- Job: end stop for the turning base of an industrial arm. It tips over, so that the arm reaches 180° both ways, and must stop it within 5° beyond.
- Pivot (datum): a fixed Ø20.05 pin, lying radially, 346 mm from the turning axis.
- Pocket round the pivot: 42 mm wide along the pin. Its flanks open from 84 mm across at 14 mm above the pin to 156 mm at 80 mm above. The lever rests on them, leaning 20° either way.
- What it stops: a dog 52 mm wide on the turning frame, its milled underside 248 mm above the pin, with up to about 1 mm of height error. The frame's floor is 352 mm above the pin.
- Load: 12.25 kNm of drive torque, so 35 kN at the dog.
- Oil mist and washing. 300 a year.

The lever has to catch the dog in both leaning positions and carry 35 kN as a short cantilever. I flame-cut it from 40 mm S355 plate, which leaves 1 mm on each side in the pocket. Only the pivot is reamed, to 20.2 mm. Zinc protects it.

The lower flanks widen from 52 to 88 mm, at the angle at which they lie flat on the pocket. Above that the lever tapers to 60 mm, as the bending falls. When it leans, the dog's 35 kN acts 207 mm above the middle of the 88 mm section. That gives 7.2 kNm, or 144 MPa with the 12 kN that pull along the lever; the plate yields at 345 MPa.

The head spreads to 112 mm. It meets the dog about 3° past 180°; a straight 60 mm head would let it run to about 5°, right at the limit. When the lever leans toward the dog, its nose still stands 14 mm above the dog's underside, well over the height error.

CAD program (CadQuery, mm):

```python
"""Stop lever, lying flat: the pin's axis is Z, from one face of the plate, and Y points up to the head."""

import cadquery as cq

STOP_T = 40
STOP_LEVER = [(26, -28), (44, 90), (30, 253), (56, 290), (56, 302), (-56, 302), (-56, 290), (-30, 253), (-44, 90), (-26, -28)]  # leaning, its lower nose stands 14 above the dog's milled underside

blank = cq.Workplane("XY").polyline(STOP_LEVER).close().extrude(STOP_T)
blank = blank.edges("|Z").filter(lambda e: abs(e.Center().x) < 40).fillet(20)  # foot and neck
blank = blank.edges("|Z").filter(lambda e: e.Center().y > 280).fillet(4)  # head

# pivot
result = blank.faces(">Z").workplane(origin=(0, 0, STOP_T)).hole(20.2)
```
